- Carries the thrust of an air cylinder from its front piston to the customer's tool.
- Datum: the cylinder's mounting face, with the rod drawn in.
- Tool: M12 x 1.25, 22 mm long, from a shoulder 28 mm in front. A thin nut locks against that shoulder.
- Bush: 16 mm bore, from 1.5 mm in front to 18.5 mm behind. The seal's outer edge is 9.4 mm in front.
- Piston: its front seat is 62.3 mm behind. It is 6.4 mm thick there, with an 8 mm bore and two small O-rings that need a smooth seat.
- Behind the piston, a connecting rod with an M8 x 1 thread 12.5 mm deep clamps it at 10 N m.
- Moves 40.5 mm forward. Pushes 2,400 N and pulls 1,056 N at most.
- A spanner must hold it from outside, in front of a 12 mm plate.
- Oil mist and dust; 3,000 a year.

The neighbours set the length between shoulders: 28 + 62.3 = 90.3 mm. I grind the running part to 15.95 mm, which leaves 0.05 mm of play in the bush.

The spanner flats, 13 mm across and 6 mm long, sit right behind the tool shoulder, 10 mm clear of the plate. The last 6.5 mm of the rod is reduced to 15.7 mm, so the edges of the flats stay below the running diameter as the seal is fitted.

At the rear, a stub 16.5 mm long has a plain seat for the piston and its O-rings, then M8 x 1. Its crests are 7.95 mm, just under the seat, so the piston slides over them. Tightening at 10 N m gives about 6.2 kN, or 160 MPa in the thread. In the relief behind the M12 thread, 10.2 mm across, 2,400 N makes only 29 MPa.

Stainless 303 turns freely and needs no plating. The rod is turned, milled and ground centreless.

The part in CadQuery (millimetres):

```python
"""Output rod.

The origin is the shoulder that the piston seats on, 62.3 mm behind the mounting face with the rod drawn in; z points to the tool.
"""

import cadquery as cq

COVER_L, BARREL_L, PLATE_L = 15, 60.5, 21
BODY_L = 2 * COVER_L + 2 * BARREL_L + PLATE_L
SPIGOT_L = 3.5
EDGE = 0.3
HALF_L = 5.2
DISH_DEPTH = 2
CUSHION_PROUD = 1.3  # a soft cushion stands this far out of each face of a piston
WEB = 2 * (HALF_L - DISH_DEPTH)
ROD_D, ROD_OUT = 16, 28
THREAD_D = 12
THREAD_L = 22
TIP_EDGE = 1
FLATS_AF = 13
FLATS_L = 6
NOSE_D = 15.7
NOSE_L = 6.5
RELIEF_D, RELIEF_W, ROD_PLAY = 10.2, 2.5, 0.05
STUB_D = 8
STUB_PLAY = 0.03
STUB_SEAT = 5.4
STUB_EDGE = 0.7
STUB_CREST = 7.95  # the major diameter of M8 x 1 - 6g, so that the pistons slide over it
FRONT_STUB_L = 16.5
STAGE = BARREL_L + PLATE_L
REAR_AT = BODY_L - COVER_L
REAR_PISTON = REAR_AT - SPIGOT_L - CUSHION_PROUD - HALF_L
FRONT_PISTON = REAR_PISTON - STAGE
ROD_L = ROD_OUT + FRONT_PISTON - WEB / 2


def turned(points):
    """Revolves an outline of (diameter, z) points about z."""
    outline = [(d / 2, z) for d, z in points]
    return cq.Workplane("XZ").polyline(outline).close().revolve(360, (0, 0), (0, 1))


def stub(length):
    """The outline of a piston's seat and the M8 x 1 beyond it; the shoulder is at z = 0."""
    return [(STUB_CREST - 2 * STUB_EDGE, -length), (STUB_CREST, STUB_EDGE - length), (STUB_CREST, -STUB_SEAT),
            (STUB_D - STUB_PLAY, EDGE - STUB_SEAT), (STUB_D - STUB_PLAY, 0)]


def flats(af, z):
    """The cutter for two spanner flats, from z upward."""
    y = (af + ROD_D) / 2
    return (
        cq.Workplane("XY", origin=(0, 0, z))
        .pushPoints([(0, y), (0, -y)])
        .rect(ROD_D, ROD_D)
        .extrude(FLATS_L)
    )


d, tip = ROD_D - ROD_PLAY, ROD_L + THREAD_L
rod = turned([(0, -FRONT_STUB_L), *stub(FRONT_STUB_L), (d - 2 * EDGE, 0), (d, EDGE), (d, ROD_L - NOSE_L - EDGE),
              (NOSE_D, ROD_L - NOSE_L), (NOSE_D, ROD_L - EDGE), (NOSE_D - 2 * EDGE, ROD_L), (RELIEF_D, ROD_L),
              (RELIEF_D, ROD_L + RELIEF_W), (THREAD_D, ROD_L + RELIEF_W), (THREAD_D, tip - TIP_EDGE),
              (THREAD_D - 2 * TIP_EDGE, tip), (0, tip)])

result = rod.cut(flats(FLATS_AF, ROD_L - FLATS_L))
```
